Cables and an optical fibre cross the floor between a control cabinet and a machine, and people step over them. Protect them over about 700 mm.

The bundle is 63 wide and up to 46 high. Beside it lie two water tubes of 8 mm, so everything together takes 91 across. The run is straight. The bundle turns down to the floor before it and spreads out after it, so both ends must stay open.

A crushed fibre is costly: reckon with a person's full weight on one heel, 1000 N on 60 x 60 mm, anywhere on top. Fitters must be able to lift the cover without tools and add a cable later. The floor is dry concrete with metal dust. One goes with each machine, 150 a year.

An upturned channel that stands loose on the floor covers the run and lifts off by hand. It is folded from S235 sheet with two bends and nothing else, 700 long, 124 wide and 55 high, and weighs about 4 kg. That alone doesn't hold it in place: at a friction of 0.4 on the dusty floor a push of about 15 N slides the bare sheet, and it can slip under a foot. So push-on rubber edging for 3 mm sheet, with walls 2 mm thick, runs along both lower edges, over all 700 mm. It lifts the cover to 57 mm. The edging grips harder the more weight stands on the cover. With nobody on it, even rubber at a friction of 0.7 holds only about 25 N, so a light kick can still shift the cover as far as the cables, and it must then be set back.

Thickness follows from the heel. Over the 118 mm between the sides, 1000 N on 60 mm makes about 22 N m. If 150 mm of the length shares it, 3 mm sheet sees 98 MPa. At an open end the sheet helps on one side of the heel only, so about 105 mm share it and the sheet sees 140 MPa, still under the yield of 235.

Inside there are 114 mm between the edgings and 54 mm under the top. The cables take 91 x 46, so the top doesn't press on the fibre and another lead still fits. The two sides carry the weight through the edging to the floor. Both ends are left open for the bundle. The height makes a step of 57 mm, which is the price of keeping load off the cables. A foot can catch on the upright sides, and in one plain colour nothing warns of them: so top and sides are painted in yellow and black stripes.

The model, in CadQuery:

```python
"""Floor cover. Keeps feet off the fibre and the cables between cabinet and machine."""

import cadquery as cq

ARM_SHEET = 3
FLOOR_COVER = (700, 124, 55)  # the bare sheet; it is painted in yellow and black stripes, then 2 mm rubber edging is pushed on both lower edges

length, width, height = FLOOR_COVER

inside = (
    cq.Workplane("XY")
    .box(length, width - 2 * ARM_SHEET, height - ARM_SHEET, centered=(True, True, False))
    .edges("|X and >Z")
    .fillet(ARM_SHEET)
)

result = (
    cq.Workplane("XY")
    .box(length, width, height, centered=(True, True, False))
    .edges("|X and >Z")
    .fillet(2 * ARM_SHEET)
    .cut(inside)
)
```
